The middle of a servo's housing carries motor, sensor and gear axes between two covers. Heights are from the servo's underside; y is from mid-case toward the output.
- Covers: 40.7 × 20 at 4.2, 40.3 × 19.6 at 26.6; 2 mm screws at x ±7.65, y ±18.
- Motor, y −10.25: 15 × 18, face at 22.1, boss 4.5 × 1, M1.6 holes at x ±5, 1.5 index hole 5.3 toward −y. Its pinion reaches 24.9.
- Pin 1.2, y −10.25, from 25.9; gear rests at 27.9, hollow below, 7.2 inside.
- Pin 1.5, y −0.65, from 19.9; gear rests at 23.5, 16.6 across.
- Output, y 10.35: bearing bore 5, at 25.0–27.5, 83 N sideways. Sensor below: collar 4, shoulder at 20.1, 3 mm shaft upward, screw 7.2 toward −y.
- Board top at 4.1.
- Lead exit 5.8 × 3, +y end.
- 50 °C; 100,000 yearly.

Every axis the gears run on starts here, so I put them all on one deck, 1.1 mm thick with its underside at the motor's face. One moulding then sets the centres. PA6-GF30 stays stiff at 50 °C.

The motor's boss is a light press in the deck, and a peg enters its index hole so it can't go in reversed. Since the motor's pinion stands where the 1.2 mm pin wants its foot, a hood bridges the pinion and holds the pin above it.

The bearing sits on a hollow post, bored 3.2 mm for the sensor's shaft. With 83 N acting 1.25 mm above its foot, the post sees about 11 MPa. A cone and ribs on and under the deck stiffen it. Hood and post are cut back round the 16.6 mm gear, which can then drop straight in. Both seams are stepped, and eight fine ribs on the upper lip centre the cover.

CAD program (build123d, mm):

```python
"""Middle case."""

from math import copysign, radians, tan
from build123d import *

case_l, case_w, corner_r = 40.7, 20.0, 1.4  # at the lower seam, where the case is widest
wall, rib_t, draft_angle, shut_off = 1.1, 1.0, 0.5, 4  # shut_off: degrees, where steel meets steel in a mould
seam_low_z = 4.2
seam_high_z = 26.6
seam_gap = 0.1
blend_r, root_r, lead_in = 0.6, 0.3, 0.3  # of inside corners and the mouths of seats
lip_h, skirt_t, lip_play = 0.8, 0.5, 0.1  # both seams are stepped
register_x, register_y, register_grip = 6.0, 16.5, 0.02  # eight ribs on the upper lip press into the top case and centre it
key_y, key_w = 13.0, 3.0  # a tongue in the lower seam lets the cover on one way only
crush_r = 0.3
narrowing = (seam_high_z - seam_low_z) * tan(radians(draft_angle))  # of each side, from seam to seam
screw_x, screw_y, column_r = 7.65, 18.0, 2.15
screw_d = 2.0
pilot_d, pilot_spare, passage_d = 1.7, 0.8, 2.1  # the wide pilot suits glass-filled nylon
corners = [(sx * screw_x, sy * screw_y) for sx in (-1, 1) for sy in (-1, 1)]
meshes = [(0.3, (10, 53), (0.3, 0.23), (1.0, 0.95), 0.22, 1.0),
          (0.3, (11, 52), (0.55, 0.0), (0.9, 1.2), 0.22, 1.7),
          (0.4, (12, 36), (0.35, -0.3), (1.0, 1.0), 0.15, 2.4),
          (0.5, (12, 32), (0.2, -0.2), (1.0, 1.0), 0.1, 3.7)]
WHEEL = 1
modules, tooth_counts, shifts, addenda, backlashes, face_widths = zip(*meshes)
output_y, last_centres, idler_centres = 10.35, 11.0, 9.6
middle_y = output_y - last_centres
motor_y = middle_y - idler_centres
deck_z, deck_t, thrust_h, thrust_d = 23.2, 1.1, 0.3, 3.2
under_deck_z, mid_deck_z = deck_z - deck_t, deck_z - deck_t / 2
gear_gap = 0.5
gear1_z, gear1_gate_r, gate_track_w, gate_track_h = deck_z + thrust_h, 2.2, 1.4, 0.25  # a track in the deck clears gear 1's gate marks
gear2_z = gear1_z + face_widths[0] + gear_gap
gear3_z = gear2_z + face_widths[1] + gear_gap
gears_top_z = gear3_z + face_widths[3] + gear_gap + face_widths[2]
gear1_room_r = modules[0] * (tooth_counts[0][WHEEL] / 2 + addenda[0][WHEEL] + shifts[0][WHEEL]) + 0.2
middle_pin_d, middle_pin_l, short_pin_d, short_pin_l, pin_top_z = 1.5, 16.0, 1.2, 10.0, 35.9
seat_grip = 0.01
socket_floor = 0.9
pin_chamfer = 0.15
hood_r, hood_ceiling_z, hood_boss_d, hood_top_z = 3.15, 25.2, 3.4, 27.9  # bridges the motor pinion and holds the short pin
deck_rib_h, under_rib_h = 1.3, 1.8  # round the lower bearing's post, on and under the deck
lower_bearing = (5, 9, 2.5)
bearing_chamfer = 0.1
journal_play = 0.03
lower_bearing_z = gear2_z
plinth_d = 5.9
plinth_foot_d = 8.0
post_bore = 3.2
post_top_z = lower_bearing_z + lower_bearing[2] - bearing_chamfer
motor_d = 15.0
motor_l = 18.0
motor_boss_d = 4.5
motor_screw_x = 5.0
motor_screw_hole = 1.8
cradle_play, cradle_w, cradle_h = 0.15, 11.0, 8.0
index_d, index_r, index_h = 1.5, 5.3, 1.4  # an index hole in the can's face takes a peg of the deck, so the poles can't be swapped
motor_hole_d = motor_boss_d - seat_grip  # a light press, which centres the pinion
hood_ceiling_d = motor_hole_d - 2 * (hood_ceiling_z - deck_z) * tan(radians(shut_off))
pot_h = 4.5
pot_top_z = 20.1
pot_collar_d = 4.0
pot_lug_t = 1.6
pot_lug_reach = 7.2
pot_screw_l = 6.0
pot_z = pot_top_z - pot_h
board_top_z = under_deck_z - motor_l
ledge_x, ledge_t, ledge_ys, board_play = 7.8, 1.3, (-13.5, 6.0), 0.25
notch_w, notch_h = 5.8, 3.0
grommet_r = 0.5
LOW = (Align.CENTER, Align.CENTER, Align.MIN)


def level(z):
    return Plane.XY.offset(z)


def top_edges(builder):
    return builder.faces().filter_by(Plane.XY).sort_by(Axis.Z)[-1].outer_wire().edges()


def edges_at(builder, z):
    return builder.edges().filter_by(Plane.XY).filter_by_position(Axis.Z, z - 0.001, z + 0.001)


def cone(at, z0, d0, z1, d1, mode=Mode.ADD):
    """A round feature about the upright through `at`, d0 across at height z0 and d1 at z1."""
    (low, d_low), (high, d_high) = sorted([(z0, d0), (z1, d1)])
    with Locations((*at, low)):
        if d_low == d_high:
            Cylinder(d_low / 2, high - low, align=LOW, mode=mode)
        else:
            Cone(d_low / 2, d_high / 2, high - low, align=LOW, mode=mode)


def boss(at, d, root_z, tip_z, angle=draft_angle, mode=Mode.ADD):
    """A drafted post, d across at its tip."""
    cone(at, tip_z, d, root_z, d + 2 * abs(tip_z - root_z) * tan(radians(angle)), mode)


def bore(at, d, mouth_z, floor_z, chamfer_by=0.0, angle=0.0):
    """A hole, d across at its floor, with a lead-in at its mouth."""
    boss(at, d, mouth_z, floor_z, angle, Mode.SUBTRACT)
    if chamfer_by:
        inward = chamfer_by if floor_z > mouth_z else -chamfer_by
        cone(at, mouth_z, d + 2 * chamfer_by, mouth_z + 2 * inward, d - 2 * chamfer_by, Mode.SUBTRACT)


def crush_ribs(places, root_z, tip_z):
    """Round ribs, all but sunk in a seat's wall. They taper toward tip_z, where the mating part comes on."""
    knee_z = tip_z + copysign(lead_in, root_z - tip_z)
    for at in places:
        cone(at, root_z, 2 * crush_r, knee_z, 2 * crush_r)
        cone(at, knee_z, 2 * crush_r, tip_z, crush_r / 2)


def drafted(outline, z0, z1, end_r=0.0, mode=Mode.ADD):
    """Extrudes an outline from height z0 to z1. It narrows on the way by the draft, and its far edges are rounded to end_r."""
    for face in outline.faces():
        with BuildPart(mode=Mode.PRIVATE) as prism:
            extrude(level(z0) * face, z1 - z0, dir=(0, 0, 1))
            draft(prism.faces().filter_by(Plane.XY, reverse=True), Plane((0, 0, z0), z_dir=(0, 0, z1 - z0)), draft_angle)
            if end_r:
                fillet(edges_at(prism, z1), end_r)
        add(prism.part, mode=mode)


def case_outline(inset):
    """The case's section, drawn in by `inset` from that of the lower seam."""
    with BuildSketch() as section:
        RectangleRounded(case_w - 2 * inset, case_l - 2 * inset, max(corner_r - inset, blend_r))
    return section.sketch


def corner_blocks(r):
    """Four blocks that fill the case's corners and are rounded to r about the screws."""
    with BuildSketch() as blocks:
        with GridLocations(2 * (screw_x + r), 2 * (screw_y + r), 2, 2):
            RectangleRounded(4 * r, 4 * r, r)
    return blocks.sketch


def room_outline(inset):
    """The room between the walls and the four screw columns."""
    with BuildSketch() as room:
        Rectangle(case_w - 2 * inset, case_l - 2 * inset)
        add(corner_blocks(column_r), mode=Mode.SUBTRACT)
        fillet([v for v in room.vertices() if abs(v.X) > case_w / 2 - inset - 0.01 or abs(v.Y) > case_l / 2 - inset - 0.01], blend_r)
    return room.sketch


def ledge_outline(ys):
    """Ribs on both side walls that hold the board's edges."""
    reach = case_w / 2 - wall / 2 - ledge_x
    with BuildSketch() as ledges:
        with Locations(*[(0, y) for y in ys]):
            with GridLocations(2 * ledge_x + reach, 0, 2, 1):
                Rectangle(reach, ledge_t)
    return ledges.sketch


def post_ribs_outline():
    """Three ribs from the lower bearing's post to the walls."""
    with BuildSketch() as ribs:
        with Locations((0, output_y)):
            Rectangle(case_w - 2 * wall, rib_t)
            Rectangle(rib_t, case_l / 2 - wall - output_y, align=(Align.CENTER, Align.MIN))
    return ribs.sketch


def notch_outline(grown=0.0):
    """The lead's notch in the end wall, standing on the lower seam, and `grown` all round."""
    with BuildSketch() as notch:
        with Locations((0, notch_h / 2)):
            Trapezoid(notch_w + 2 * grown, notch_h + 2 * grown, 90 - shut_off)
        fillet(notch.vertices().group_by(Axis.Y)[-1], grommet_r + grown)
    return notch.sketch


def key_outline(grown=0.0):
    """The tongue that fills a gap in the bottom cover's lip."""
    with BuildSketch() as key:
        with Locations((case_w / 2 - wall - grown, key_y)):
            Rectangle(wall + grown, key_w + 2 * grown, align=(Align.MIN, Align.CENTER))
    return key.sketch


output, middle, motor = (0, output_y), (0, middle_y), (0, motor_y)
foot_z, rebate_z, lip_z = seam_low_z + seam_gap, seam_low_z + lip_h, seam_high_z + lip_h
lug_z, pin_boss_z = pot_z + pot_lug_t, pin_top_z - middle_pin_l - socket_floor
register = narrowing + skirt_t - register_grip + crush_r
with BuildPart() as case:
    # Walls, the lip on top and the rebate below; the deck parts the gears from motor and board
    drafted(case_outline(0), foot_z, seam_high_z - seam_gap)
    extrude(level(deck_z) * case_outline(narrowing + skirt_t + lip_play), lip_z - deck_z)
    extrude(level(foot_z) * case_outline(skirt_t), rebate_z - foot_z, mode=Mode.SUBTRACT)
    drafted(room_outline(wall), rebate_z, under_deck_z, root_r, Mode.SUBTRACT)
    drafted(room_outline(narrowing + wall), lip_z, deck_z, root_r, Mode.SUBTRACT)
    for x, y in ((case_w / 2 - register, register_y), (register_x, case_l / 2 - register)):
        crush_ribs([(sx * x, sy * y) for sx in (-1, 1) for sy in (-1, 1)], seam_high_z - seam_gap, lip_z)

    # On the deck: the hood over the pinion, and the lower bearing's post with its ribs
    with BuildPart():
        boss(motor, 2 * hood_r, deck_z, hood_ceiling_z + wall)
        boss(motor, hood_boss_d, hood_ceiling_z + wall, hood_top_z)
        boss(output, plinth_d, deck_z, lower_bearing_z)
        cone(output, deck_z, plinth_foot_d, deck_z + deck_rib_h, plinth_d - lead_in)
        extrude(level(deck_z) * post_ribs_outline(), deck_rib_h)
        cone(middle, deck_z, 2 * gear1_room_r - 0.05, gears_top_z, 2 * gear1_room_r + 0.15, Mode.SUBTRACT)
    bore(middle, 2 * gear1_gate_r + gate_track_w, deck_z, deck_z - gate_track_h)
    boss(middle, thrust_d, deck_z - gate_track_h, gear1_z)
    with BuildPart() as journal:
        cone(output, deck_z, lower_bearing[0] - journal_play, post_top_z, lower_bearing[0] - journal_play)
        chamfer(top_edges(journal), lead_in)

    # Under the deck: motor cradle and peg, pin boss, the potentiometer's seat and screw boss, and the post's ribs
    with BuildPart():
        boss(motor, motor_d + 2 * (cradle_play + wall), under_deck_z, under_deck_z - cradle_h)
        with BuildSketch(mode=Mode.PRIVATE) as cradle:
            with Locations(motor):
                Rectangle(cradle_w, motor_d, align=(Align.CENTER, Align.MIN))
        drafted(cradle.sketch, under_deck_z, under_deck_z - cradle_h, mode=Mode.INTERSECT)
        bore(motor, motor_d + 2 * cradle_play, under_deck_z - cradle_h, under_deck_z, lead_in, draft_angle)
    with BuildPart() as peg:
        boss((0, motor_y - index_r), index_d - lip_play, under_deck_z, under_deck_z - index_h)
        chamfer(edges_at(peg, under_deck_z - index_h), lead_in)
    boss(middle, thrust_d, under_deck_z, pin_boss_z)
    boss((0, output_y - pot_lug_reach), 2 * screw_d, under_deck_z, lug_z)
    boss(output, pot_collar_d + 2 * wall, under_deck_z, pot_top_z)
    extrude(level(under_deck_z) * post_ribs_outline(), -under_rib_h)
    with Locations((0, middle_y, under_deck_z - under_rib_h)):
        Box(rib_t, output_y - middle_y, under_rib_h, align=(Align.CENTER, Align.MIN, Align.MIN))
    with Locations((0, middle_y, pin_boss_z)):
        Box(2 * rib_t, output_y - pot_lug_reach - middle_y, under_deck_z - pin_boss_z, align=(Align.CENTER, Align.MIN, Align.MIN))

    # A rib on each side wall keeps the board down; its foot clears the cover's lip
    drafted(ledge_outline(ledge_ys[1:]), under_deck_z, board_top_z + board_play)
    extrude(level(foot_z) * (case_outline(skirt_t) - case_outline(wall + 2 * lip_play)), rebate_z - foot_z, mode=Mode.SUBTRACT)

    # The key in the rebate
    extrude(level(foot_z) * (key_outline() & case_outline(skirt_t / 2)), rebate_z - foot_z)

    # Holes
    bore(motor, motor_hole_d, under_deck_z, deck_z, lead_in)
    bore(motor, hood_ceiling_d, deck_z, hood_ceiling_z, angle=shut_off)
    for hand in (-1, 1):
        bore((hand * motor_screw_x, motor_y), motor_screw_hole, deck_z, under_deck_z)
    bore(motor, short_pin_d - seat_grip, hood_top_z, pin_top_z - short_pin_l, pin_chamfer)
    bore(middle, middle_pin_d - seat_grip, gear1_z, pin_top_z - middle_pin_l, lead_in)
    bore(output, pot_collar_d + lip_play, pot_top_z, under_deck_z, lead_in)
    bore(output, post_bore, under_deck_z, post_top_z, angle=draft_angle)
    bore((0, output_y - pot_lug_reach), pilot_d, lug_z, pot_z + pot_screw_l + pilot_spare, lead_in, draft_angle)
    for corner in corners:
        bore(corner, passage_d, rebate_z, mid_deck_z, angle=draft_angle)
        bore(corner, passage_d, lip_z, mid_deck_z, angle=draft_angle)
    extrude(Plane.XZ.offset(-case_l / 2 - wall) * Pos(0, seam_low_z) * notch_outline(), 3 * wall, mode=Mode.SUBTRACT)

result = case.part
```
